- Job: hold the upper end of a suspension coil under a robot's steel deck, and set its preload.
- The deck is 3 mm thick, with a 6.6 mm hole for one M6 × 12 screw from above.
- The coil's lower seat faces up 165.5 mm below the deck's underside, on the same axis with the arm level. As the arm swings up, it tilts up to 13°, rises about 34 mm and moves 7 mm toward the arm's pivot.
- Coil: 3 mm wire, 36 mm outside, 170 mm free, 1.7 N/mm. It must press with 84 N when the arm is level.
- A tyre runs 29.5 mm from the axis on one side. Toward the pivot, the axle clamp stands 27 mm from the axis with the arm level, and swings with the arm.
- Dry indoor use; 6,000 a year.

For 84 N the coil has to be squeezed 84/1.7 = 49.5 mm, down to 120.5 mm. The gap is 165.5 mm, so the guide fills the other 45 mm. A longer coil could fill it instead, but this one is 170/33 = 5.15 times as long as its mean diameter, just inside the 5.2 or so below which a coil held square at both ends can't buckle. At 215 mm free it would be 6.5 times, and could bow toward the tyre at full rise.

That limit holds toward the tyre, where both ends stay square. Along the arm they don't: at full rise the lower seat is tilted 13° and 7 mm off the axis, so the coil bows toward the axle clamp. Its room there is not yet proven: lift the first arm to its upper stop, and see that the coil clears the clamp, before more are made.

It is one turned piece of 6061: a 38 mm post that gives the 36 mm coil a full seat, and a 29 mm spigot, 8 mm high, inside the coil's 30 mm bore. A 0.5 mm chamfer leads the coil on. The far end has a blind M6 thread 12 mm deep, of which the screw uses 9. Turning needs no tooling, and a second chucking does the thread.

The model, in CadQuery:

```python
"""Spring guide. The spring's upper seat, on a post that keeps the spring too short to buckle.

It is drawn upside down: the face that meets the deck's underside is at z = 0, and the spigot points up.
"""

import math
import cadquery as cq

PITCH = {3: 0.5, 4: 0.7, 5: 0.8, 6: 1, 8: 1.25}
LEAD_IN = 0.5  # chamfer of the spigot
SEAT_D = 38
SPIGOT_D = 29
SPIGOT_H = 8
GUIDE_L = 45
GUIDE_THREAD = 12


def tan(degrees):
    return math.tan(math.radians(degrees))


def tapped(d, depth):
    """Blind metric threads up from z = 0, drilled two pitches deeper."""
    core, end = (d - PITCH[d]) / 2, depth + 2 * PITCH[d]
    return (
        cq.Workplane("XZ")
        .polyline([(0, 0), (d / 2, 0), (d / 2, depth), (core, depth), (core, end), (0, end + core / tan(59))])
        .close()
        .revolve(360, (0, 0, 0), (0, 1, 0))
    )


part = (
    cq.Workplane("XY")
    .circle(SEAT_D / 2)
    .extrude(GUIDE_L)
    .faces(">Z")
    .workplane()
    .circle(SPIGOT_D / 2)
    .extrude(SPIGOT_H)
    .faces(">Z")
    .edges()
    .chamfer(LEAD_IN)
)

result = part.cut(tapped(6, GUIDE_THREAD))
```
